The first gear of a ring drive sits on a stepper's 6.35 mm shaft, which is 15 mm long and has a flat 0.5 mm deep from 3 mm out to its tip. It drives a brass wheel of 40 teeth, module 0.8, 20° pressure angle, whose axis is 26.4 mm away and whose 6 mm face begins 9.5 mm from the motor's front. Between motor and wheel lies a 9 mm plate with a 24 mm hole, and a motor being changed must draw out through it with this gear in place. Peak torque is 1.7 N m, in both directions. It runs indoors, and 200 are needed each year.

The centre distance settles the teeth: 2 x 26.4 / 0.8 - 40 = 26. Their tips measure 22.4 mm across, so the gear passes the 24 mm hole.

At 1.7 N m the teeth carry 1,700 / 10.4 = 163 N. Over a 6 mm face that is about 100 MPa at the root, which 303 stainless stands, and steel against brass is a sound pair.

The shaft's flat is best used close to the motor, so a hub 7 mm long reaches back into the plate's hole. An M3 set screw in the middle of the hub bears on the flat, 6 mm from the motor's face. The hub is 15 mm across, less than the 18.8 mm root circle, so the hob can run out over it.

The bore is 6.36 mm, 0.01 mm over the shaft, to keep the teeth running true. Each tooth is 0.06 mm thin for backlash.

The part in CadQuery (millimetres):

```python
"""Motor pinion. The teeth begin at z = 0, which is 9.5 from the motor's front; z points away from the motor, so the hub lies below 0."""

import math
import cadquery as cq

LEAD_IN = 0.3
MOTOR_SHAFT = 6.35
MODULE = 0.8
PINION_TEETH = 26
BACKLASH = 0.06
GEAR_FACE = 6
PINION_HUB = 15
PINION_HUB_L = 7


def turned(point, angle):
    c, s = math.cos(math.radians(angle)), math.sin(math.radians(angle))
    return point[0] * c - point[1] * s, point[0] * s + point[1] * c


def spur_outline(teeth):
    """Involute teeth of 20 degrees; one tooth points along x."""
    pitch = MODULE * teeth / 2
    base, root, tip = pitch * math.cos(math.radians(20)), pitch - 1.25 * MODULE, pitch + MODULE
    involute = lambda r: math.sqrt(max(r * r / base**2 - 1, 0)) - math.acos(min(base / r, 1))
    half = lambda r: math.degrees((math.pi * MODULE / 2 - BACKLASH) / (2 * pitch) + involute(pitch) - involute(r))
    step, radii = 360 / teeth, (root, pitch, tip)
    outline = cq.Workplane("XY").moveTo(*turned((root, 0), -half(root)))
    for k in range(teeth):
        rising, falling = ([turned((r, 0), k * step + s * half(r)) for r in radii] for s in (-1, 1))
        outline = (
            outline.threePointArc(rising[1], rising[2])
            .lineTo(*falling[2])
            .threePointArc(falling[1], falling[0])
            .lineTo(*turned((root, 0), (k + 1) * step - half(root)))
        )
    return outline.close()


PINION_BORE = MOTOR_SHAFT + 0.01

pinion = (
    spur_outline(PINION_TEETH)
    .extrude(GEAR_FACE)
    .union(cq.Workplane("XY").circle(PINION_HUB / 2).extrude(-PINION_HUB_L))
    .faces("<Z")
    .workplane(origin=(0, 0, 0))
    .hole(PINION_BORE)
    .faces("<Z")
    .edges(cq.selectors.RadiusNthSelector(0))
    .chamfer(LEAD_IN)
    .cut(cq.Workplane("XZ", origin=(0, 0, -PINION_HUB_L / 2)).circle(3 / 2).extrude(-PINION_HUB))
)

result = pinion
```
